The three poles of a vacuum breaker stand on a deck in its welded case. Datum: the middle pole's axis, in the deck's top face. The other poles are 210 mm to each side. Every pole has a foot 136 mm square and 16 mm thick, held by four M8 x 25 bolts at ±56 mm both ways, with 2 mm washers. Its hollow is 80 mm across at the foot. A spring cartridge 40 mm across moves up and down through deck and hollow. The case's side plates stand 280 mm to each side and end 85 mm behind the axes. A cross wall stands on the deck, its front face 124 mm ahead of them. Two upright 6 mm plates of the drive are welded under the deck, their middles 102 mm to the left and 106 mm to the right of the datum; they run from the cross wall's front face to 50 mm ahead of the axes. Closed, each pole is pushed upward with 1760 N. The underside is crowded with levers, so there is no access for nuts. 400 needed yearly.

Without access from below, the deck itself has to hold the threads. I choose 8 mm S235 plate, laser-cut to 560 x 209 mm and tapped. It is welded into the case and plated with it.

Each pole's 1760 N is shared by four bolts, 440 N each. After washer and foot, an M8 x 25 bolt has 7 mm left, which gives between five and six turns in the plate.

The three holes are 80 mm, the same as the poles' hollow, so no ledge remains and the cartridge has 20 mm all round. The plate fills the case from side to side, runs forward under the whole cross wall and ends level with the side plates. It can be welded along those edges, and to the drive's two plates beneath, which help to hold it down.

The holes weaken it in bending, and any lift of the deck takes travel from the contacts. I'd measure that lift on the first case with all poles closed.

The model, in FreeCAD:

```python
"""Pole deck. Origin under the middle pole."""

import FreeCAD as App
import Part
from FreeCAD import Vector

PHASE_MID, PHASE_PITCH = 525, 210
PHASE_STEPS = (-PHASE_PITCH, 0, PHASE_PITCH)
CASE_X = (245, 805)
CASE_SHEET = 4
POLE_DECK_THICK = 8
CASE_Y = (24, 215, 420)
POLE_Y = 335
POLE_BORE = 80
POLE_BOLTS = [(x, y) for x in (-56, 56) for y in (-56, 56)]
THROUGH = 2500


def holes(d, at):
    return [Part.makeCylinder(d / 2, 2 * THROUGH, Vector(x, y, -THROUGH)) for x, y in at]


BACK_WALL_Y = CASE_Y[1] - CASE_SHEET

part = Part.makeBox(
    CASE_X[1] - CASE_X[0],
    CASE_Y[2] - BACK_WALL_Y,
    POLE_DECK_THICK,
    Vector(CASE_X[0] - PHASE_MID, BACK_WALL_Y - POLE_Y, -POLE_DECK_THICK),
)
part = part.cut(holes(POLE_BORE, [(x, 0) for x in PHASE_STEPS]))
part = part.cut(holes(8, [(x + a, b) for x in PHASE_STEPS for a, b in POLE_BOLTS]))

result = part
Part.show(result)
```
